Two levers in each mower turn a 10 mm cross shaft that raises the cutting deck; 60,000 are made a year. A nut with 6 mm side pins moves along a level line 26 mm below the shaft's axis and swings the lever from 38° on one side of plumb to 17.5° on the other. Beside the lever, 3 mm pins cross the shaft, 6.6 mm to either side of the lever's middle and 18 mm long. Under the deck's weight their lower ends stand 3° off the lever's line, toward the 38° side, and a bump turns them the other way. Through these the lever must carry the deck, yet let the shaft turn on by 15° when the deck meets a bump. A fixed plate lies 38.5 mm below the axis. In a stall the nut's pin presses with 250 N square to the lever, at the 38° end. The room is dry.

The nut's pin moves in a straight line while the lever swings, so its distance from the axis grows from 26 to 33 mm. An open fork with a 6.3 mm slot follows it. The slot starts at 22 mm and ends at 37 mm, which covers the pin at both ends of travel and clears the plate by about 1 mm.

PA6-GF30 is strong and slides well on a metal pin. A prong is 6.7 mm deep at its root and 5.6 mm thick. In the stall, 250 N × 11 mm over 42 mm³ gives 65 MPa, which the material stands for a short time.

The hub is 16 mm long. Each end has two crossing slots, 3 mm wide and 15° apart, and what remains are two dogs. The shaft's pins rest against them under the deck's weight and can swing away by 15°. The lost motion thus needs no extra piece.

The slots lie 3° to one side of the fork's line and 12° to the other, yet the lever also goes on turned over. With one lever turned over the shaft can swing by only 6°, and with both the arms hang 9° too low. So an arrow, sunk 0.3 mm into the fork's +Z face, shows the right way: it points to the mower's front, and its face looks to the mower's right on both levers. On a lever turned over it points to the rear.

The part in CadQuery (millimetres):

```python
"""Lift lever. Z runs along the shaft's axis, from the lever's middle; the fork points down, toward -Y."""

import math
import cadquery as cq


def both(half):
    """A closed outline from its left half, given from one end to the other."""
    return [*half, *((p[0], -p[1], *p[2:]) for p in half[::-1] if p[1])]


def outline(corners, z=0, grow=0):
    """A closed wire through clockwise corners (x, y, radius), from a sharp one, grown outward by grow."""
    spots = [cq.Vector(x, y, 0) for x, y, _ in corners]
    path = cq.Workplane("XY", origin=(0, 0, z))
    for k, (_, _, r) in enumerate(corners):
        u = (spots[k] - spots[k - 1]).normalized()
        v = (spots[(k + 1) % len(spots)] - spots[k]).normalized()
        tip = spots[k] + cq.Vector(-u.y - v.y, u.x + v.x, 0) * (grow / (1 + u.dot(v)))
        if k == 0:
            path = path.moveTo(tip.x, tip.y)
        elif not r:
            path = path.lineTo(tip.x, tip.y)
        else:
            bend = math.atan2(u.cross(v).z, u.dot(v)) / 2
            leg = (r - grow * math.copysign(1, bend)) * abs(math.tan(bend))
            start, end = tip - u * leg, tip + v * leg
            path = path.lineTo(start.x, start.y).tangentArcPoint((end.x, end.y), relative=False)
    return path.close().val()


LEVER = 37
LEVER_LEAN = -3  # degrees from -Y, along which the loaded pins lie, to the fork's line
LEVER_HUB, NUT_PIN, FLOAT = 5, 6, 15  # the shaft can turn FLOAT degrees in the levers, so the deck rides up over bumps
SHAFT_D = 10

Z_AXIS = (0, 0, 0), (0, 0, 1)

w, half = LEVER_HUB, NUT_PIN / 2 + 0.15
fork = both([(0, 8, 0), (22, 10, 10), (LEVER, 6.5, 1.5), (LEVER, half, 0.6), (22, half, 2.5)])
arrow = both([(6, 0), (1, 3.5), (1, 1), (-6, 1)])  # points to the mower's front, +X, since the lever also goes on turned over

# the fork, drafted both ways from its middle
blade = cq.Workplane(
    obj=cq.Solid.makeLoft([outline(fork, z, grow) for z, grow in ((-2.8, -0.04), (0, 0), (2.8, -0.04))], True)
).rotate(*Z_AXIS, LEVER_LEAN - 90)

hub = (
    cq.Workplane("XZ")
    .polyline([(0, -w - 3), (9.1, -w - 3), (9.2, 0), (9.1, w + 3), (0, w + 3)])
    .close()
    .revolve(360, (0, 0, 0), (0, 1, 0))
)

bore = cq.Workplane("XY").circle((SHAFT_D + 0.25) / 2).extrude(9, both=True)
lever = hub.union(blade).cut(bore)

for s in (-1, 1):
    slot = cq.Workplane("XY", origin=(0, 0, s * (w + 9) / 2)).box(3, 20, 9 - w)
    for a in (0, -FLOAT):
        lever = lever.cut(slot.rotate(*Z_AXIS, a))  # leaves four dogs

mark = (
    cq.Workplane("XY", origin=(0, 0, 2.5))
    .polyline(arrow)
    .close()
    .extrude(1.5)
    .translate((0, -15.5, 0))
    .rotate(*Z_AXIS, LEVER_LEAN)
)
lever = lever.cut(mark)  # 0.3 deep, between the hub and the fork's slot

result = lever
```
